Flat carton blanks stand on edge in a magazine, on two runners, and a feeder presses the stack forward. Suction cups pull off the front blank. Each runner needs a stop at its front end.
- Runner: bar 40 wide and 15 high; its top carries the blanks and its end face is flush with the first blank's front.
- The stop holds the stack against a peak push of 900 N, shared by four stops.
- The cups must be able to pull a blank past it: the board's edge gives way by about 7 mm without a crease.
- Board must not be cut.
- 60 a year.

It only has to stand up in front of the blank's lower edge, by as much as the board can bend past. So I weld a small plate to the runner's end face: S235, 40 wide, 22 high and 4 thick. Fifteen of the 22 cover the runner's end and seven stand above it.

Each stop takes 225 N. Half-way up the lip that is 0.8 N m on a section of 107 mm³, about 7 MPa, so it won't yield.

The blank of the lip is laser cut, with its corners rounded by 3 so that no sharp point meets the board as it slips past. But the board also drags over the two long edges along the top, and left square from the laser these can cut it. So the lip is tumbled before it is welded on, as our small metal pieces are, until the edges of both faces are rounded by 0.3, at the corners too. There are no holes, because the weld to the runner holds it. If the cups tear or miss blanks in trials, the 7 mm is the size to change.

CAD program (build123d, mm):

```python
"""Blank lip. x counts from the packing line's origin, and the runner's end face lies at BLANK_X; y = 0 is the runner's middle and z = 0 its top."""

from build123d import *

def both(half, middle=0):
    return (middle - half, middle + half)


X = Vector(1, 0, 0)
Y = Vector(0, 1, 0)
BLANK_X = 2755
RUNNER_W = 40
RUNNER_T = 15
BLANK_LAP = 7
EDGE_R = 0.3  # tumbled, so that the edges don't cut the board


def across(way, level=0):
    """The sketch plane across an axis: y and z across X, x and z across Y, x and y across Z."""
    return Plane.YZ.offset(level) if way == X else Plane.XZ.offset(-level) if way == Y else Plane.XY.offset(level)


def outline(corners, way, levels, r=0, mode=Mode.ADD):
    """A polygon across an axis, with corners rounded to r, extruded between two levels."""
    with BuildSketch(across(way, min(levels)), mode=Mode.PRIVATE) as section:
        with BuildLine():
            Polyline(*corners, close=True)
        make_face()
        if r:
            fillet(section.vertices(), r)
    extrude(section.sketch, amount=max(levels) - min(levels), dir=way, mode=mode)


def slab(us, vs, way, levels, r=0, mode=Mode.ADD):
    outline([(us[0], vs[0]), (us[1], vs[0]), (us[1], vs[1]), (us[0], vs[1])], way, levels, r, mode)


with BuildPart() as lip:
    slab(both(RUNNER_W / 2), (-RUNNER_T, BLANK_LAP), X, (BLANK_X - 4, BLANK_X), 3)
    sides = lip.faces().sort_by(Axis.X)
    fillet(sides[0].edges() + sides[-1].edges(), EDGE_R)

result = lip.part
```
